The acrylic lid of a live buffer tank must stand 7 mm above the tank's end blocks, and this part, one at each end, bears it there and closes the gap to a 12 mm finger. From the tank's middle, contact hardware and its hole in the lid reach out to 168.5 mm, and the lid's next hole begins at 177.5 mm; two skirts under the lid, 66 mm apart over their outer faces, end against this part. Pressing the lid on puts up to 20 N on each one, buffer may splash it, and 600 are used a year.

Seven millimetres of height is the whole job, and a plain strip does it. I rout it from 6 mm acrylic sheet, so that it cements to the lid. The height is a routed size, which doesn't depend on the sheet's thickness.

There are 9 mm between the contact and the next hole, so a strip 6 thick fits with 3 mm to spare. It is 66 mm long, exactly the width over the skirts: it covers their ends, and the fence has no open corner.

The load is trivial: 20 N on 66 x 6 mm is 0.05 MPa. What counts is that the strip takes it at all, because otherwise a hand on the lid would load the contact pins.

CAD program (CadQuery, mm):

```python
"""Lid rest. Lands on an end block, so that a hand on the lid doesn't bend the pins.

Drawn flat, as it is routed: Y is its height in use, and Z the sheet's thickness.
"""

import cadquery as cq

LID_GAP = 7
LID_REST_L = 66
LID_REST_T = 6

result = cq.Workplane("XY").box(
    LID_REST_L, LID_GAP, LID_REST_T, centered=(True, True, False)
)
```
